This is the middle piece of a cryopump's inlet baffle, on which water vapour freezes at 60 to 120 K. It sits on the crossing of two flat copper spokes, each 12 mm wide, and is cooled through them. Taking the spokes' upper face as zero, the next baffle ring starts at a radius of 29 mm on the same level. A colder surface lies 45.3 mm above, and 28 mm in front of it must stay free for frost. Nothing behind the piece may be seen along the axis from the inlet below, yet gas must pass between it and the next ring. It catches about 1.3 W of radiation. One is needed per pump, 400 a year, for high vacuum.

A flat disc of 29 mm radius would hide the middle but close the way to the next ring. A dished shape does both. It has a closed floor of 16 mm radius and a rim that rises 16 mm at 50 degrees, out to 29.8 mm. Seen along the axis it overlaps the next ring's inner edge, while gas slips through between the two slopes.

With its sheet the piece stands 16.5 mm high and leaves 28.8 mm for frost. The floor has no hole, since one reaching past the corners of the spokes' crossing would show the cold surface behind, and a smaller one would let no gas through. It is soldered to the spokes.

Copper of 0.5 mm is enough: 1.3 W along the 21 mm slope makes less than 1 K of difference. The piece is spun, with a 3 mm inside radius at the bend, and nickel plated.

The part in build123d (millimetres):

```python
"""Louver A. z = 0 is the upper face of its floor, 0.5 mm above the spokes' upper face; the inlet is below."""

from math import cos, radians, sin, tan
from build123d import *

LEAF_T, LEAF_R = 0.5, 3  # sheet and inside corner radius
LOUVER_RADII, LOUVER_RISE, LOUVER_SLOPE, LOUVER_LAND = [16 + 18 * k for k in range(5)], 16, 50, 5  # low, to leave room for the frost on the colder surface above


def polar(r, angle):
    return r * cos(radians(angle)), r * sin(radians(angle))


UP = (Align.CENTER, Align.CENTER, Align.MIN)


def barrel(z, *steps, mode=Mode.ADD):
    """Round steps upward from z, each given as (diameter, height where it ends)."""
    for d, end in steps:
        with Locations((0, 0, z)):
            Cylinder(d / 2, end - z, align=UP, mode=mode)
        z = end


def bore(z, *steps):
    barrel(z, *steps, mode=Mode.SUBTRACT)


def holes(places, z, *steps):
    with Locations(*places):
        bore(z, *steps)


k = 0
hole = 2 * (LOUVER_RADII[k] - LOUVER_LAND) if k else 0
r = LOUVER_RADII[k]
rise = LOUVER_RISE
slope = LOUVER_SLOPE
places = ()
d = 0

with BuildPart() as p:
    heel, rim, (dr, dz) = r + LEAF_T * tan(radians(slope / 2)), r + rise / tan(radians(slope)), polar(LEAF_T, slope - 90)
    with BuildSketch(Plane.XZ) as s:
        Polygon((hole / 2, 0), (hole / 2, -LEAF_T), (heel, -LEAF_T), (rim + dr, rise + dz), (rim, rise), (r, 0), align=None)
        fillet(s.vertices().sort_by_distance((r, 0))[0], LEAF_R)
        fillet(s.vertices().sort_by_distance((heel, -LEAF_T))[0], LEAF_R + LEAF_T)
    revolve()
    if places:
        holes(places, -LEAF_T, (d, 0))

result = p.part
```
